A pool robot scrubs with rollers: soft finned mats round a stiff tube, which also passes torque from the right track to the left. This is the tube. Datum: its axis, with the mat's seam on +x; mm.

- Length between the end pieces' flanges: 278.
- End pieces: plugs of Ø49.9, 16 long, cemented in. Each has a keyway on +x, right through its wall: 12.1 wide at 21.35 from the axis, its flanks flaring to 14.5 at the plug's outside. Both ends must have the same angle, or the tracks run out of step.
- Mats: they wrap round Ø56. Both edges end in lips on +x, together 6.8 wide at the neck, 9.2 at the foot and 3.4 deep. Owners change them by hand.
- Torque: up to 8.3 N m.
- It runs flooded with chlorinated water.
- 40,000 a year.

Every feature runs straight from end to end, so I extrude the profile and saw it to 278 mm. The two ends then share one angle by nature, and no jig has to clock them.

The tube is 56 mm outside with a 3 mm wall. The mat's lips need a dovetail groove 7 mm wide at the mouth, 9.4 mm at the floor and 3.5 mm deep, which would cut right through that wall. A rib 12 mm wide and 3.6 mm high therefore stands behind it inside the tube and leaves 3.1 mm under the groove. The same rib is the key for the end pieces. Its flanks flare into the wall.

The groove gives the lips 0.1 mm a side, so they press in and pull out by hand. ABS extrudes well and bonds with solvent cement to the ends. The torque is small for a tube of this diameter.

The model, in CadQuery:

```python
"""Roller tube."""

import cadquery as cq

ROLLER_HALF, TUBE_D, TUBE_WALL, ROLLER_FLANGE = 141.5, 56, 3, 2.5
DOVETAIL_MOUTH, DOVETAIL_FLOOR, DOVETAIL_H = 7, 9.4, 3.5  # the groove along a tube that takes both edges of its skins
KEY_W, KEY_H = 12, 3.6  # the rib behind that groove clocks the roller's ends to each other


def dovetail(play=0):
    """Section of a tube's groove, on the x axis."""
    top, neck, floor = TUBE_D / 2 + 1, TUBE_D / 2 - 1, TUBE_D / 2 - DOVETAIL_H + play  # top stands clear of the tube
    mouth, wide = DOVETAIL_MOUTH / 2 - play, DOVETAIL_FLOOR / 2 - play
    return [(top, mouth), (neck, mouth), (floor + 0.6, wide), (floor, wide), (floor, -wide), (floor + 0.6, -wide), (neck, -mouth), (top, -mouth)]


def tube_key(play=0):
    """Section of the rib inside a tube, on the x axis; its flanks flare into the wall."""
    bore, half = TUBE_D / 2 - TUBE_WALL, KEY_W / 2 + play
    return [(bore - KEY_H - play, -half), (bore + 0.5, -half - 2), (bore + 0.5, half + 2), (bore - KEY_H - play, half)]


half_length = ROLLER_HALF - ROLLER_FLANGE

key = cq.Workplane("XY").polyline(tube_key()).close().extrude(half_length, both=True)
groove = cq.Workplane("XY").polyline(dovetail()).close().extrude(half_length + 1, both=True)

tube = (
    cq.Workplane("XY")
    .circle(TUBE_D / 2)
    .circle(TUBE_D / 2 - TUBE_WALL)
    .extrude(half_length, both=True)
    .union(key)
    .cut(groove)
)

result = tube
```
